Propane boils inside this part, which lies in the bath of a benchtop chiller and must take 1.2 kW from water or glycol at 20 °C; the liquid can be anywhere from −20 to 70 °C. From the middle of the bath's inner floor, the 316 bath is 230 mm wide and 250 mm deep, the lowest liquid level is 96 mm up, and a pump in the middle reaches out to a radius of 82 mm; the part leaves through 10.2 mm floor holes at (±92, 70) and meets two upright copper lines of 8 mm, whose ends stand 87 mm below the floor, while three upright stays carry it from outside. The refrigerant reaches 21 bar, three times that must be withstood, and the yearly number is 2,000.

Cooling asks for surface, and the pump leaves only a ring round itself. One 10 mm tube, coiled in 5.5 turns on a 184 mm circle, gives 3.18 m x π x 0.010 m = 0.10 m², or 12 kW/m² at full load. Whether that suffices is to be tested.

The coil clears the pump by 5 mm and the bath's side walls by 18 mm. A pitch of 12 mm leaves 2 mm between turns for liquid, and the top lies 92 mm above the floor, so at the lowest level it is 4 mm under. The half turn brings the ends to opposite sides, each in line with its hole. The bends that lead into the tails have 20 mm radius and end 1 mm above the floor; with 25 mm the coil would sit 5 mm higher, and at the lowest level its top would stand 1 mm out of the liquid.

Stainless 316 welds directly to the bath. The 0.9 mm wall sees 6.3 x 8.2 / (2 x 0.9) = 29 MPa at 63 bar. It also leaves a bore of 8.2 mm, so the copper lines enter the tails by 10 mm with 0.1 mm all round for brazing. The tube is one length, with no refrigerant joint in the liquid.

The model, in CadQuery:

```python
"""Evaporator coil. Both tails leave through the bath's floor.

Drawn in its place in the cabinet: the middle of the bath's inner floor lies at (0, 270, 266.9).
"""

import cadquery as cq

BATH_Y = 270
COIL_D, COIL_WALL, COIL_R, COIL_PITCH, COIL_TURNS, COIL_Z = 10, 0.9, 92, 12, 5.5, 288  # the top stays under the lowest level
TAIL_Y, TAIL_Z, TAIL_R = 340, 170, 20  # the tails end low, away from the foam round the bath, where they are brazed

high = COIL_Z + COIL_TURNS * COIL_PITCH

inlet = (
    cq.Workplane("YZ", origin=(COIL_R, 0, 0))
    .moveTo(TAIL_Y, TAIL_Z)
    .lineTo(TAIL_Y, COIL_Z - TAIL_R)
    .tangentArcPoint((TAIL_Y - TAIL_R, COIL_Z), relative=False)
    .lineTo(BATH_Y, COIL_Z)
    .wire()
    .val()
)
helix = cq.Wire.makeHelix(
    COIL_PITCH,
    COIL_TURNS * COIL_PITCH,
    COIL_R,
    center=cq.Vector(0, BATH_Y, COIL_Z),
    lefthand=True,
)
outlet = (
    cq.Workplane("YZ", origin=(-COIL_R, 0, 0))
    .moveTo(BATH_Y, high)
    .lineTo(TAIL_Y - TAIL_R, high)
    .tangentArcPoint((TAIL_Y, high - TAIL_R), relative=False)
    .lineTo(TAIL_Y, TAIL_Z)
    .wire()
    .val()
)
path = cq.Wire.assembleEdges([*inlet.Edges(), *helix.Edges(), *outlet.Edges()])

coil = (
    cq.Workplane("XY", origin=(COIL_R, TAIL_Y, TAIL_Z))
    .circle(COIL_D / 2)
    .circle(COIL_D / 2 - COIL_WALL)
    .sweep(path, transition="transformed")
)

result = coil
```
